Clods thrown up by a field robot's front tyre must not reach the steering and tools inboard of it. A guard hangs from the deck above each front tyre.

Heights are from the deck's top; distances outboard are from the line through the fixing threads.

- The deck has two M6 threads, 126 mm apart along the robot. Its edge is 19 mm outboard of them.
- The guard covers at least 150 mm of length, centred on the threads, and hangs at least 140 mm down, outside the deck's edge.
- The tyre's top is 227 mm below the deck. Leave at least 40 mm for mud.
- A battery lid's handle begins 85 mm behind the middle.
- It is taken off often for cleaning, and must survive knocks, sun and washing.
- 40 a year, without a mould.

A guard that gets knocked should give and spring back, so I use 2 mm white polypropylene. It must be a UV-stabilised grade, because the plain one turns brittle in the sun and would crack at a knock. It doesn't rust, and mud washes off. The blank is cut flat and bent once, warm, over a bar, so there is no mould to pay for.

One leg lies on the deck and the other hangs down. The hanging face is 40 mm outboard of the threads. With an inside radius of 12 mm the bend starts at 26 mm, clear of the deck's edge at 19 mm, so the flat leg lies down properly.

The guard is 160 mm long, which leaves 5 mm to the battery lid's handle. It reaches 168 mm below the deck, 59 mm above the tyre. The lower corners are rounded to 10 mm, so they don't catch a sleeve. Two 6.6 mm holes take the fixings.

CAD program (build123d, mm):

```python
"""Front guard, drawn upside down: z runs downward from the flat leg's upper face, which lies 2 mm above the deck's top.

x runs inboard from the hanging leg's outer face; the threads' line is at x = 40. GUARD_Y and GUARD_SCREW_Y count from the robot's middle.
"""

from build123d import *

UP = (0, 0, 1)
CLEAR = {3: 3.4, 4: 4.5, 5: 5.5, 6: 6.6, 8: 9, 10: 11}
SHEET = 2
GUARD_L = 160
GUARD_Y = 366
GUARD_REACH = 58
GUARD_DROP = 170
GUARD_R = 12
GUARD_SCREW_Y = 326
GUARD_SCREWS = 126
SUB = Mode.SUBTRACT
ON_BASE = (Align.CENTER, Align.CENTER, Align.MIN)


def about(size, centre=0):
    return centre - size / 2, centre + size / 2


def peg(at, along, d, length, mode=Mode.ADD):
    with Locations(Plane(at, z_dir=along)):
        Cylinder(d / 2, length, align=ON_BASE, mode=mode)


def drilled(holes):
    """Holes, each given as mouth, direction, diameter and depth."""
    for hole in holes:
        peg(*hole, mode=SUB)


def angle(plane, a, b, t, r, width):
    """A sheet bent square: its outer corner on the plane's origin, legs a and b along the plane's axes."""
    with BuildSketch(plane) as section:
        with BuildLine():
            Polyline((0, r + t), (0, b), (t, b), (t, r + t))
            RadiusArc((t, r + t), (r + t, t), -r)
            Polyline((r + t, t), (a, t), (a, 0), (r + t, 0))
            RadiusArc((r + t, 0), (0, r + t), r + t)
        make_face()
    extrude(section.sketch, amount=width / 2, both=True)


with BuildPart() as guard:
    angle(Plane.XZ, GUARD_REACH, GUARD_DROP, SHEET, GUARD_R, GUARD_L)
    fillet(guard.edges().filter_by(Axis.X).group_by(Axis.Z)[-1], 10)
    drilled([((GUARD_Y - GUARD_SCREW_Y, y, 0), UP, CLEAR[6], SHEET) for y in about(GUARD_SCREWS)])

result = guard.part
```
